The pan of our balance moves on two parallel guides, and they must be made parallel after assembly. This part holds the frame end of the upper guide and lets us raise or lower its left and right seats separately, by 0.2 mm either way and under 0.15 mm per screw turn.

Coordinates: x from the middle, y from the pan's axis, z from the guide's plane. The guide's flexures are 6.5 mm wide and hinge at x ±18, y 73.5; their screws are at y 78.1, and 1.5 mm beyond the hinge must stay free. They push or pull with up to 3 N along y.

The frame offers a face at z -3.42 from y 86.3 to 93, with M3 threads at (±22, 89.2). Nearer the pan it lies 1.5 mm lower. M3 adjusting screws, pitch 0.5 mm, stand at (±26, 42.5), heads up, each with a 30 N spring below. The guide itself fills the same level, up to x ±12.5 at y 12 and ±22.5 at y 72. A cover leaves x ±32.7 and y 94.2. Build rate: 3,000 a year.

Each seat needs a fine movement without play, so I let the plate bend instead of fitting joints. It is laser cut from 3.42 mm aluminium, which brings its top into the guide's plane. Two arms leave a common crosspiece that is screwed to the frame.

A groove milled from below leaves a hinge in each arm, 1.2 mm thick, 4.76 mm long and 16 mm wide. The hinge lies at the top, close to the guide's plane, so the guide's push passes almost straight through it and hardly turns the arm.

From the hinge's middle it is 10.4 mm to the guide's hinge and 41.4 mm to the screw. One turn moves the seat 0.5 x 10.4 / 41.4 = 0.13 mm. At 0.2 mm the hinge bends 0.019 rad. That strains its surface by 0.6 x 0.019 / 4.76 = 0.24%, some 170 MPa and slightly more at the root; 6061-T6 yields at about 275 MPa.

The arms run outside the guide, 1 mm clear at the closest point.

The part in build123d (millimetres):

```python
"""Trim plate. Two arms carry the upper guide's seats, on hinges in the guide's own plane. A screw and a spring at each tip move the seat
0.13 a turn, up to 0.2 either way, until the guides are parallel. Here z = 0 is the plate's underside, 3.42 below the guide's plane."""

from build123d import *

CUT = Mode.SUBTRACT
UP = (Align.CENTER, Align.CENTER, Align.MIN)
SIDES = (-1, 1)
FLEX_HOLE = 4.6
FLEX_FREE = 1.5
GUIDE_Y = (10.5, 73.5)
GUIDE_X = (9, 18)
ARM_T = 3.42
TRIM_AT, TRIM_ROOT, TRIM_Y = (26, 42.5), (22, 89.2), (38.5, 93)  # corner-load trim: its screw, its fixing screw and its length
TRIM_HINGE_Y, TRIM_HINGE_L, TRIM_WEB = 81.5, 4.763, 1.2
CELL_X = 30
REAR_WALL = (GUIDE_Y[1] + FLEX_FREE, 83)
TRIMS = [(s * TRIM_AT[0], TRIM_AT[1]) for s in SIDES]


def rounded(points):
    """A face from corners (u, v) or (u, v, radius)."""
    with BuildSketch(mode=Mode.PRIVATE) as sketch:
        Polygon(*[p[:2] for p in points], align=None)
        for u, v, r in (p for p in points if len(p) > 2):
            fillet(sketch.vertices().sort_by_distance((u, v, 0))[0], r)
    face = sketch.face()
    return face if face.normal_at().Z > 0 else -face


def mirrored(half):
    return half + [(-p[0], *p[1:]) for p in reversed(half)]


TRIM_ROOTS = [(s * TRIM_ROOT[0], TRIM_ROOT[1]) for s in SIDES]
GUIDE_SEATS = [(s * GUIDE_X[1], GUIDE_Y[1] + FLEX_HOLE) for s in SIDES]
TRIM_OUTLINE = mirrored([(GUIDE_X[1] - 4, TRIM_HINGE_Y + TRIM_HINGE_L, 1), (GUIDE_X[1] - 4, REAR_WALL[0], 0.5), (GUIDE_X[1] + 5.7, REAR_WALL[0], 1),
                         (TRIM_AT[0] - 4.5, TRIM_Y[0], 2), (CELL_X, TRIM_Y[0], 2), (CELL_X, TRIM_Y[1], 1)])

with BuildPart() as plate:
    with BuildSketch():
        add(rounded(TRIM_OUTLINE))
        with Locations(TRIMS + TRIM_ROOTS):
            Circle(1.7, mode=CUT)
        with Locations(GUIDE_SEATS):
            Circle(1.25, mode=CUT)
    extrude(amount=ARM_T)
    with Locations((0, TRIM_HINGE_Y + TRIM_HINGE_L / 2, 0)):
        Box(2 * CELL_X, TRIM_HINGE_L, ARM_T - TRIM_WEB, align=UP, mode=CUT)

result = plate.part
```
